Between a drone's hull and its removable arm, a bare 48 mm aluminium socket shows. Cover it, so that hull and arm look like one body and rain stays out. The datum is the seam with the arm, on the socket's axis.

- The arm beyond the seam is 53 wide and 55 high, with corners of 21.
- In the arm plane the hull is an oval of 401 by 621; it narrows to 385 by 605 at 26 above and widens to 404 by 624 at 18 below. Its centre is 313 inward, and the arm leaves at 60° from the short axis, anticlockwise seen from above. The port is 51 round. A 3 mm foam cord in a 54 ring lies against the hull.
- The socket comes out along its axis, and the cover with it. The hull must not be loaded.
- An M5 lock screw enters from above, 26 inside the seam.
- A level pin, 4 by 50, crosses 4 inside it.
- The arm's 2 mm key pin reaches 4 inward, 20.8 below the axis and 17.5 to one side; the side depends on the rotor's hand.

We need 80 a year of this hand.

The hull runs about 24° off square to the arm, so the cover is longer on one side than on the other, and its inner end has to follow a double curve. Sintered PA12 gives that directly; painted, it matches its neighbours.

Outside, it continues the arm's section and flares into the hull with a 4 mm radius, up to 3 beyond the arm's outline. Measured along the arm, it stops 1 short of the hull, so no load passes. Behind the flare a recess, 2.2 from the hull in the same direction, holds the foam cord. Square to the slanting hull that leaves about 2, and 1.8 at the top, to which the cord is squeezed from 3.

The bore is 48.3, which leaves 0.15 for glue on the socket. Since nothing ties the cover to the hull, both come out together. Between 8 and 21 inside the seam I hollow it to a 1 mm skin, but leave solid material under the lock screw.

The seam face has slots for the cross pin and two 2.7 key holes. Stopping one of them makes the cover refuse the wrong arm.

CAD program (FreeCAD, mm):

```python
"""Stub cover."""

import FreeCAD as App
import Part
from FreeCAD import Vector

BOND = 0.3  # glue gap on a diameter
HULL = [(-36, 203, 313), (-18, 202, 312), (0, 200.5, 310.5), (14, 197.5, 307.5), (26, 192.5, 302.5), (35, 187, 297)]
STUB_GAP, STUB_RECESS, STUB_SEAL_R, STUB_CORD = 1, 2.2, 26.9, 3  # each stub cover stands off the hull, on a foam cord in a recess
SEAM_R = 313
ARM_W, ARM_H, ARM_CORNER, ROOT_BLEND = 53, 55, 21, 4
BLEND_RIM, BLEND_W = 2.2, 3  # the blend ends in a rim that can be sintered
ARM_WALL = 1
LOCK_R = 287
SOCKET_D = 48
PIN_D = 4
DRIVE_PIN_L = 50
DRIVE_SLOT_L = 7
KEYS = [(17.5, -20.8), (-17.5, -20.8)]
KEY_WAY = 2.7
CLEAR = {2.5: 2.9, 3: 3.4, 4: 4.5, 5: 5.5, 6: 6.6}
X_DIR = Vector(1, 0, 0)


def shell_rows(rows):
    """Even rows on a fair curve through the given ones, from the rim on."""
    curve = Part.BSplineCurve()
    curve.interpolate([Vector(a, b, z) for z, a, b in rows])
    return [(p.z, p.x, p.y) for p in curve.discretize(Number=15)]


def oval_body(rows):
    wires = []
    for z, a, b in rows:
        oval = Part.Ellipse(Vector(0, b, z), Vector(-a, 0, z), Vector(0, 0, z))
        wires.append(Part.Wire([oval.toShape()]))
    return Part.makeLoft(wires, True, False, False, 8)


def arm_block(x, length, wall=0.0):
    """A block with the arm's outline at the root, a rounded square, from x back toward the hull."""
    w, h = ARM_W - 2 * wall, ARM_H - 2 * wall
    block = Part.makeBox(length, w, h, Vector(x - length, -w / 2, -h / 2))
    corners = [e for e in block.Edges if e.BoundBox.XLength > length / 2]
    return block.makeFillet(ARM_CORNER - wall, corners)


def hull_at_stub(k, out):
    """The hull as arm k's stub meets it, moved out along the arm; x = 0 is the seam."""
    hull = oval_body(shell_rows(HULL))
    return hull.rotated(Vector(0, 0, 0), Vector(0, 0, 1), -60 * k).translated(Vector(out - SEAM_R, 0, 0))


def stub_cover(k):
    """Covers the socket of arm k between the hull, which it blends into, and the seam at x = 0. It comes out with its socket."""
    hull = hull_at_stub(k, STUB_GAP)
    lock = LOCK_R - SEAM_R

    root = hull.translated(Vector(BLEND_RIM, 0, 0)).common(Part.makeBox(140, 80, 80, Vector(-140, -40, -40)))
    cover = arm_block(-0.2, 135).fuse(root).removeSplitter()
    # the loop where the arm meets the hull
    meet = [
        e for e in cover.Edges
        if all(v.X < -10 and abs(v.Y) < ARM_W / 2 + 0.5 and abs(v.Z) < ARM_H / 2 + 0.5 for v in e.Vertexes)
    ]
    cover = cover.makeFillet(ROOT_BLEND, meet)
    cover = cover.common(arm_block(0, 135, -BLEND_W))

    cover = cover.cut(hull)
    seal = Part.makeCylinder(STUB_SEAL_R + STUB_CORD / 2, 140, Vector(-140, 0, 0), X_DIR)
    cover = cover.cut(hull_at_stub(k, STUB_RECESS).common(seal))

    cover = cover.cut(arm_block(-8, -lock - 13, ARM_WALL))
    bore = (SOCKET_D + BOND) / 2
    cover = cover.cut(Part.makeCylinder(bore, 140, Vector(-140, 0, 0), X_DIR))
    cover = cover.cut(Part.makeCylinder(CLEAR[5] / 2, 6, Vector(lock, 0, ARM_H / 2 - 6)))
    for y, z in KEYS:
        cover = cover.cut(Part.makeCylinder(KEY_WAY / 2, 6.4, Vector(-6.4, y, z), X_DIR))
    slot_w, slot_h = DRIVE_PIN_L + 0.6, PIN_D + 0.6
    slot = Part.makeBox(2 * DRIVE_SLOT_L, slot_w, slot_h, Vector(-DRIVE_SLOT_L, -slot_w / 2, -slot_h / 2))
    cover = cover.cut(slot)  # the drive pin's way
    return cover.removeSplitter()


result = stub_cover(1)
Part.show(result)
```
